This part ties a 109 kg telescope to the hub that turns it, in any attitude, 120 a year. The hub's end face is the datum: 130 mm across, hollow, M10 threads on 96 x 44 mm (long way along the telescope), an 8 mm dowel 46 mm to one side; the telescope's bar is 75 mm across its base, with 60 degree flanks 10 mm high and M8 holes every 40 mm in two rows 48 mm apart, and its centre of mass lies 357 mm above the bar's underside. A loose jaw, 300 mm long and 15 mm thick, closes 7 mm on to one flank, pushed by four M8 studs and held by six M6 screws; two leads of 6 and 5 mm rise through the hub and must pass under the bar to a socket box below the rear end, 236 mm back, held by M5 screws at ±87 mm. A clamp 8 mm high, on an M3 screw 76 mm back, holds the leads under the bar. The plate turns over a gear case, whose lid lies 5 mm below the hub's end face and reaches about 200 mm out from the axis. Users also bolt on accessories.

The bar lies 13 mm above the hub, so the load tips the joint with 1,069 × 0.370 = 396 N m. Across the narrow bolt spacing that is about 1.8 kN on an M10, which is modest. Four countersunk M10 screws stay below the bar, and a 2 mm recess centres the plate on the hub.

One flank of the dovetail is fixed. The other side is a pocket for the jaw. Four M8 bolts from below also draw the bar down, so it cannot slide out. Their slots are as long as the bar's hole pitch, 40 mm, so wherever the bar sits a hole can be reached.

The plate is 590 x 210 x 25 mm, milled from 6061-T6. Pockets from below leave 6 mm in the wings and 4 mm under the bar. A 20 mm channel takes the leads back to an 18 mm hole above the socket box. M6 threads in the wings take accessories.

The part in build123d (millimetres):

```python
"""Saddle. x to the telescope's front; z = 0 is the plate's underside, 2 mm below the hub's end face. The dovetail's fixed flank is on +y, the jaw on -y. Four bolts in slots draw the bar down and keep it from sliding out."""

from collections import namedtuple
from math import radians, tan
from build123d import *

SLIP = 0.05
LEAD_IN = 0.5
PITCH = {3: 0.5, 4: 0.7, 5: 0.8, 6: 1, 8: 1.25, 10: 1.5, 12: 1.75, 16: 2, 20: 2.5, 30: 2, 40: 2}  # the last two are fine threads
CLEARANCE = {3: 3.4, 4: 4.5, 5: 5.5, 6: 6.6, 8: 9, 10: 11, 16: 18}
SUNK_HEAD = 2.24  # ISO 10642, in diameters
WASHERS = {6: (6.4, 12, 1.6), 8: (8.4, 16, 1.6)}  # ISO 7089
Knob = namedtuple("Knob", "d height hub neck thread stud")
SMALL_KNOB = Knob(34, 20, 18, 9, 8, 70)
HUB_D = 130
HUB_PILOT = 2
HUB_BOLTS = [(x, y) for x in (48, -48) for y in (22, -22)]
HUB_DOWEL = (0, 46)
HUB_RECESS = HUB_D + 4 * SLIP
CABLE_BORE = 50
SADDLE_REAR, SADDLE_FRONT, SADDLE_W, SADDLE_T = -256, 334, 210, 25
DOVETAIL_W, DOVETAIL_ANGLE, DOVETAIL_Z = 75, 60, 15  # wide (Losmandy D) dovetail
DOVETAIL_LEAN = (SADDLE_T - DOVETAIL_Z) / tan(radians(DOVETAIL_ANGLE))
JAW_L = 300
JAW_Z = 10
JAW_BACK = -88
JAW_TRAVEL = 7
JAW_KNOBS = (-120, -40, 40, 120)
JAW_SCREWS = [(s * x, -64) for x in (50, 90, 130) for s in (1, -1)]
JAW_KNOB_Z = (JAW_Z + SADDLE_T + 1) / 2
BAR_BOLTS, BAR_BOLT_SINK, BAR_HOLE_PITCH = [(x, y) for x in (-185, 255) for y in (24, -24)], 6.5, 40
GRID_XS, GRID_YS = range(-200, 311, 30), (-90, -60, 60, 90)
POD_L = 40
POD_WALL = 4
POD_SCREWS = [(SADDLE_REAR + POD_L / 2, y) for y in (87, -87)]
CHANNEL_W = 20
CHANNEL_Z = 6
CORD_CLAMP_X = -76
X, Y, Z = Vector(1, 0, 0), Vector(0, 1, 0), Vector(0, 0, 1)
BELOW = (Align.CENTER, Align.CENTER, Align.MAX)


def facing(spots, out):
    """A place at each point, with z along out."""
    return [Plane(origin=p, z_dir=out).location for p in spots]


def level(spots, z):
    return [(x, y, z) for x, y in spots]


def drill(spots, out, d, depth):
    with Locations(*facing(spots, out)):
        Cylinder(d / 2, depth, align=BELOW, mode=Mode.SUBTRACT)


def tap(spots, out, d, depth):
    """A blind thread, with its core drilled three pitches deeper."""
    drill(spots, out, d, depth)
    drill(spots, out, core(d), depth + 3 * PITCH[d])


def core(d):
    return round((d - PITCH[d]) * 20 + 0.01) / 20


def bevel(spots, out, d, size=LEAD_IN):
    with Locations(*facing(spots, out)):
        Cone(d / 2, d / 2 + size, size, align=BELOW, mode=Mode.SUBTRACT)


def countersink(spots, out, d, depth):
    drill(spots, out, CLEARANCE[d], depth)
    bevel(spots, out, CLEARANCE[d], (SUNK_HEAD * d - CLEARANCE[d]) / 2)


def outline(points, plane=Plane.XY):
    """A polygon; a third number rounds that corner."""
    with BuildSketch() as sketch:
        with BuildLine():
            Polyline(*[p[:2] for p in points], close=True)
        make_face()
        for p in points:
            if len(p) > 2:
                fillet(sketch.vertices().sort_by_distance((p[0], p[1], 0))[0], p[2])
    return plane * sketch.sketch


def pad(x0, x1, y0, y1, r=0, plane=Plane.XY):
    with BuildSketch() as sketch:
        with Locations(((x0 + x1) / 2, (y0 + y1) / 2)):
            RectangleRounded(abs(x1 - x0), abs(y1 - y0), r) if r else Rectangle(abs(x1 - x0), abs(y1 - y0))
    return plane * sketch.sketch


def block(x0, x1, y0, y1, z0, z1, r=0, mode=Mode.ADD):
    """A box with its upright edges rounded."""
    extrude(pad(x0, x1, y0, y1, r, Plane.XY.offset(z0)), z1 - z0, dir=Z, mode=mode)


def saddle_pockets():
    """Those under the two wings."""
    edge = SADDLE_W / 2 - 5
    return [(-208, -72, 44, edge), (-66, 66, 70, edge), (72, 196, 44, edge), (202, 328, 44, edge), (-208, -163, -edge, -50), (163, 328, -edge, -50)]


def bolt_slots(spots, length, width, z, depth, rotation=0):
    with BuildSketch(Plane.XY.offset(z)) as slots:
        with Locations(*spots):
            SlotCenterToCenter(length, width, rotation=rotation)
    extrude(slots.sketch, depth, dir=Z, mode=Mode.SUBTRACT)


half, flank, drop = SADDLE_W / 2, DOVETAIL_W / 2, (SADDLE_REAR + POD_L / 2, 0)
grid = [(x, y) for x in GRID_XS for y in GRID_YS if any(x0 + 5 < x < x1 - 5 and y0 < y < y1 for x0, x1, y0, y1 in saddle_pockets())]
with BuildPart() as saddle:
    block(SADDLE_REAR, SADDLE_FRONT, -half, half, 0, SADDLE_T, 5)
    channel = [(flank, DOVETAIL_Z), (flank - DOVETAIL_LEAN, SADDLE_T), (-flank - JAW_TRAVEL, SADDLE_T), (-flank - JAW_TRAVEL, DOVETAIL_Z)]
    extrude(outline(channel, Plane.YZ.offset(SADDLE_REAR)), SADDLE_FRONT - SADDLE_REAR, dir=X, mode=Mode.SUBTRACT)
    block(-JAW_L / 2 - 7, JAW_L / 2 + 7, JAW_BACK - JAW_TRAVEL, 2 - flank, JAW_Z, SADDLE_T, 6.5, Mode.SUBTRACT)
    block(drop[0] - CHANNEL_W / 2, 0, -CHANNEL_W / 2, CHANNEL_W / 2, CHANNEL_Z, SADDLE_T, 9, Mode.SUBTRACT)
    drill([(CORD_CLAMP_X, 0, CHANNEL_Z)], Z, 3, CHANNEL_Z)
    drill([(0, 0, 0)], -Z, HUB_RECESS, HUB_PILOT)
    drill([(0, 0, 0)], -Z, CABLE_BORE, SADDLE_T)
    drill([(*drop, 0)], -Z, 18, SADDLE_T)
    drill([(*HUB_DOWEL, 0)], -Z, 8, 12)
    countersink(level(HUB_BOLTS, DOVETAIL_Z), Z, 10, DOVETAIL_Z)
    drill(level(HUB_BOLTS, SADDLE_T), Z, 24, SADDLE_T - DOVETAIL_Z)
    for pocket in saddle_pockets() + [(SADDLE_REAR + POD_WALL, SADDLE_REAR + POD_L - 3, *ys) for ys in ((-78, -50), (44, 78))]:
        block(*pocket, 0, SADDLE_T - 6, 9, Mode.SUBTRACT)
    for pocket in ((-150, -72, -31, -14), (-150, -72, 14, 38), (72, 220, -31, 38), (290, 328, -31, 38)):  # the leads' channel runs between the rear pair
        block(*pocket, 0, DOVETAIL_Z - 4, 7, Mode.SUBTRACT)
    bolt_slots(BAR_BOLTS, BAR_HOLE_PITCH, CLEARANCE[8], 0, DOVETAIL_Z)
    bolt_slots(BAR_BOLTS, BAR_HOLE_PITCH, WASHERS[8][1] + 1, 0, BAR_BOLT_SINK)
    drill(level(grid, SADDLE_T), Z, 6, 6)  # for tube rings and accessories
    drill(level(JAW_SCREWS, JAW_Z), Z, 6, JAW_Z)
    drill([(x, -half, JAW_KNOB_Z) for x in JAW_KNOBS], -Y, SMALL_KNOB.thread, half + JAW_BACK)
    tap(level(POD_SCREWS, 0), -Z, 5, 12)

result = saddle.part
```
